Your part carries a robot's battery and comes out downward with it. The pack is 43 mm along the robot, 135 across and 40 high, and weighs 480 g. It sits on a 2 mm foam pad.

Datum: midway between two cross bars, level with their undersides, x forward. The bars are 8 mm square, centred at x = ±28.5, with M3 threads at y = ±45. The pack lies between them. The side plates' inner faces are at y = ±72. Behind, a bulkhead's face stands at x = -33.5, and 7 mm screw heads project 4 mm from it at y = ±20, below the bars. The tray must pass them on its way in and out. A belly plate lies 5 mm below the bars.

The robot falls off steps and stands on its tail, so hold the pack every way up and allow 24 g. Two a year.

At 24 g the pack pushes with 0.48 x 9.81 x 24 = 113 N. A 2 mm phenolic sheet spanning the 57 mm between the bars' screws sees about 10 MPa, so nothing dearer is needed. It is a flat shape for the router.

The sheet is 66 x 143.4 mm, which leaves 0.3 mm at each side plate and 0.5 mm at the bulkhead. Two half-round notches of 11 mm diameter in the rear edge let it pass the screw heads. Four 3.4 mm holes take screws up into the bars.

Two 20 mm hook-and-loop straps hold the pack down, and fore and aft. Sideways they only grip it: in a hard fall on its side it can slide 4.5 mm, until a side plate stops it. Their four slots, 25 x 3 mm, lie close beside the pack, so the straps pull straight down. Sheet and strap together take 3.5 mm of the 5 mm above the belly plate.

The model, in build123d:

```python
"""Battery tray. Its underside is at z = 0, which is 2 mm below the bars' undersides."""

from build123d import *

SIDES = (-1, 1)


def grid(x, y):
    return [(i * x / 2, j * y / 2) for i in SIDES for j in SIDES]


SKIN = 2
CLEAR = {3: 3.4, 4: 4.5}
TAB_PLAY = 0.3
BATTERY = (43, 135, 40)
STRAP_W = 20
STRAP_T = 1.5
STRAP_Y = 33
CLIMBER_HALF = 72
BULKHEAD_HOLES = grid(40, 22)
BATTERY_TRAY = (71.5, 66)
TRAY_BAR_IN = 4.5
CLIMBER_BAR_HOLES = (-45, 45)


def holes(d, points):
    with Locations(*points):
        Circle(d / 2, mode=Mode.SUBTRACT)


def slots(length, width, points, rotation=0):
    with Locations(*points):
        SlotOverall(length, width, rotation=rotation, mode=Mode.SUBTRACT)


def strap_slots(x):
    slots(STRAP_W + 5, 3, [(x + s * (BATTERY[0] + STRAP_T) / 2, t * STRAP_Y) for s in SIDES for t in SIDES], 90)


STAY_Y = BULKHEAD_HOLES[-1][0]


def screw_notches(x):
    """They let a plate pass the heads of the rear bulkhead's screws."""
    holes(11, [(x, s * STAY_Y) for s in SIDES])


def tray_outline(length):
    with BuildSketch() as tray:
        RectangleRounded(length, 2 * (CLIMBER_HALF - TAB_PLAY), 4)
        holes(CLEAR[3], [(s * (length / 2 - TRAY_BAR_IN), y) for s in SIDES for y in CLIMBER_BAR_HOLES])
    return tray.sketch


with BuildPart() as tray:
    with BuildSketch():
        add(tray_outline(BATTERY_TRAY[1]))
        strap_slots(0)
        screw_notches(-BATTERY_TRAY[1] / 2)
    extrude(amount=SKIN)

result = tray.part
```
